- Supports a circuit board at one of its two rear fixing points, on a metal bracket that jerks by 0.4 mm when the robot kicks. The board must not be strained.
- Datum: the bracket's top, on the axis of its M2.5 thread.
- Board: underside 3.0 up, 1.6 thick.
- Slot in the board: 4 wide and 5.6 long, lying along the jerk.
- Above the board comes a washer, 6 mm across, under an M2.5 screw.
- The board must not lift or rattle noticeably.
- 32 pieces a year.

The screw has to be tight while the board stays free. So the screw clamps the bush, and the board slides on it.

The foot is 6 mm across and 3 high, which sets the board's level and gives it a ledge on both sides of the slot. The neck is 3.8 mm in the 4 mm slot. Along the slot the board can move 0.9 each way, over twice the jerk.

The neck is 1.86 long. Boards sold as 1.6 may be 10% thicker, and one of 1.76 would stand 0.06 above a neck of 1.7 and be clamped. At 1.86 the washer lands on the neck, and even that board keeps a tenth of free play. But a board of 1.6 would have 0.26, and could rattle. So the boards are measured before the bushes are turned, and for thinner ones the neck is shortened to a tenth over the thickest: 1.7 for a board of 1.6. With a 2.7 mm bore for the screw, the neck's wall is 0.55.

Brass turns cleanly at that wall and slides well on board material. Tumbling takes off the burrs that would scratch the board.

The model, in CadQuery:

```python
"""Slide bush. The screw clamps its neck, which stands a tenth over the thickest board."""

import cadquery as cq

CLEAR = {1.6: 1.8, 2: 2.2, 2.5: 2.7, 3: 3.2, 4: 4.3, 6: 6.4}
BOARD_T = 1.6
BOARD_MAX = 1.1 * BOARD_T  # the usual tolerance; for thinner boards the neck is turned shorter, to a tenth over the thickest measured
BOOSTER_LIFT = 3  # from the bracket's top to the board's underside
BUSH = (6, 3.8, BOARD_MAX + 0.1)  # foot, neck and the neck's length

foot, neck, length = BUSH

result = (
    cq.Workplane("XY")
    .circle(foot / 2)
    .circle(CLEAR[2.5] / 2)
    .extrude(BOOSTER_LIFT)
    .union(
        cq.Workplane("XY", origin=(0, 0, BOOSTER_LIFT))
        .circle(neck / 2)
        .circle(CLEAR[2.5] / 2)
        .extrude(length)
    )
)
```
